- Water enters a cleaning robot through a rotary union on its lid. This part carries the union and leads the water through.
- Datum: union axis on the lid's top face.
- Lid: 4.56 thick in all, 30.5 hole, four 4.5 holes on a 46 circle for M4 × 10 screws from inside.
- Union above: G1/2 male, 9 long; its arm, 11.1 thick, turns 31 above its seat.
- Hose elbow below: G1/2 male, 9 long.
- A vent, 16 across, stands 38 from the axis. Antennas 29 high stand 100 away, and the arm must pass over them.
- Load: 16 N m of tilt from the hose; water at 10 bar.
- No leak into the body, IP65. One per robot, 150 a year.

Two G1/2 fittings meet in this piece, each 9 long, so the thread through it must exceed 18. I turn it from 6061 bar with a 10 mm flange on the lid and a 12 mm boss below: 22 of thread, and the fittings never touch.

The flange's height also lifts the arm. Its underside passes 10 + 31 − 5.6 = 35.4 above the lid, 6.4 over the antennas.

At 58 across, the flange just clears the vent and gives the widest foot against tilt. The 16 N m then adds only about 170 N to each of the far screws. These enter from below into blind M4 threads, 6.6 deep, which leave about 1 mm of metal over the drill point, so no screw hole opens to the rain. The 30 mm boss centres the base in the lid. Rain could still creep under the flange to the lid's 30.5 hole, so the flange is bedded in sealant, and both G1/2 fittings are set in thread sealant, as parallel threads don't seal by themselves.

The part in FreeCAD (millimetres):

```python
"""Swivel base."""

import math

import FreeCAD as App
import Part
from FreeCAD import Vector

G_HALF = 20.955  # ISO 228 pipe threads
PITCH = {4: 0.7}
BASE_D = 58
BASE_H = 10
BASE_BOSS = 30
BASE_BOSS_L = 12
BASE_PCD = 46


def polar(r, angle):
    return r * math.cos(math.radians(angle)), r * math.sin(math.radians(angle))


def circle_of(d, count, start=0):
    return [polar(d / 2, start + 360 * k / count) for k in range(count)]


def rim(shape, z):
    """The round edges at a height."""
    return [e for e in shape.Edges if abs(e.CenterOfMass.z - z) < 1e-4]


def core_of(d):
    return round(d - PITCH[d], 1)


def drilled_depth(d, depth):
    return depth + 2 * PITCH[d]


def blind_thread(d, depth):
    """A tapped hole that goes up from the origin."""
    core, deep = core_of(d), drilled_depth(d, depth)
    thread = Part.makeCylinder(d / 2, depth)
    drill = Part.makeCylinder(core / 2, deep - depth, Vector(0, 0, depth))
    tip = Part.makeCone(core / 2, 0, 0.3 * core, Vector(0, 0, deep))
    return thread.multiFuse([drill, tip]).removeSplitter()


BASE_SCREWS = circle_of(BASE_PCD, 4, 45)
BASE_DEPTH = 6.6

flange = Part.makeCylinder(BASE_D / 2, BASE_H)
flange = flange.makeChamfer(0.3, rim(flange, 0))
flange = flange.makeChamfer(1, rim(flange, BASE_H))

boss = Part.makeCylinder(BASE_BOSS / 2, BASE_BOSS_L, Vector(0, 0, -BASE_BOSS_L))
boss = boss.makeChamfer(0.8, rim(boss, -BASE_BOSS_L))

base = flange.fuse(boss).removeSplitter()
base = base.cut(Part.makeCylinder(G_HALF / 2, BASE_H + BASE_BOSS_L, Vector(0, 0, -BASE_BOSS_L)))

tap = blind_thread(4, BASE_DEPTH)
for x, y in BASE_SCREWS:
    base = base.cut(tap.translated(Vector(x, y, 0)))

result = base.removeSplitter()
Part.show(result)
```
